A technician pulls a small fan module out of a router by this part, with finger and thumb. It stands on a flat plate and is held from behind by two M3 x 6 screws, 27 mm apart, one above the other. The screws pass 2 mm of sheet first.

A round knob stands close by. It is 9 mm across, can shift 0.4 mm, and occupies 16 to 26 mm out from the plate. Its centre is 7.8 mm to the side of the screws' line and 2.1 mm below the lower screw. Fingertips must still get at the knob.

The worst pull is 100 N, straight out. The part is touched often, in dry indoor air. Quantity: 20,000 a year.

Finger and thumb need a loop with no sharp edges, so the part is a round rod bent twice. Stainless steel 304, polished, has no plating for hands to wear off.

At 4.5 mm diameter, a 100 N pull at the middle of the 27 mm span gives at most 675 / 8.95 = 75 MPa, well under yield. The rod leaves 22.5 mm between the legs and 14.75 mm behind the grip. It reaches 19.25 mm out, so the knob stands 6.75 mm beyond it.

Both ends are drilled 7.5 mm deep and tapped M3 for 5 mm. The screws reach 4 mm in, so they clamp before they run out of thread. The 4.5 mm bends start 12.5 mm from the plate, well clear of the holes, and one radius serves both.

The part in FreeCAD (millimetres):

```python
"""Handle."""

import math

import FreeCAD as App
import Part
from FreeCAD import Vector

HANDLE_D = 4.5
HANDLE_SPAN = 27
HANDLE_OUT = 17
HANDLE_R = 4.5
HANDLE_TAP, HANDLE_DRILL = 5, 7.5
M3 = 3
M3_PITCH = 0.5

half = HANDLE_SPAN / 2
ends = [Vector(0, 0, half), Vector(0, 0, -half)]

bend_x = -HANDLE_OUT + HANDLE_R
bend_z = half - HANDLE_R
mid = HANDLE_R * math.sqrt(0.5)

top_in = Vector(bend_x, 0, half)
top_mid = Vector(bend_x - mid, 0, bend_z + mid)
top_out = Vector(-HANDLE_OUT, 0, bend_z)
bottom_out = Vector(-HANDLE_OUT, 0, -bend_z)
bottom_mid = Vector(bend_x - mid, 0, -bend_z - mid)
bottom_in = Vector(bend_x, 0, -half)

path = Part.Wire([
    Part.LineSegment(ends[0], top_in).toShape(),
    Part.Arc(top_in, top_mid, top_out).toShape(),
    Part.LineSegment(top_out, bottom_out).toShape(),
    Part.Arc(bottom_out, bottom_mid, bottom_in).toShape(),
    Part.LineSegment(bottom_in, ends[1]).toShape(),
])

profile = Part.Wire([Part.makeCircle(HANDLE_D / 2, ends[0], Vector(1, 0, 0))])
handle = path.makePipeShell([profile], True, False)

for end in ends:
    handle = handle.cut(Part.makeCylinder(M3 / 2, HANDLE_TAP, end, Vector(-1, 0, 0)))
    handle = handle.cut(
        Part.makeCylinder((M3 - M3_PITCH) / 2, HANDLE_DRILL, end, Vector(-1, 0, 0))
    )

result = handle
Part.show(result)
```
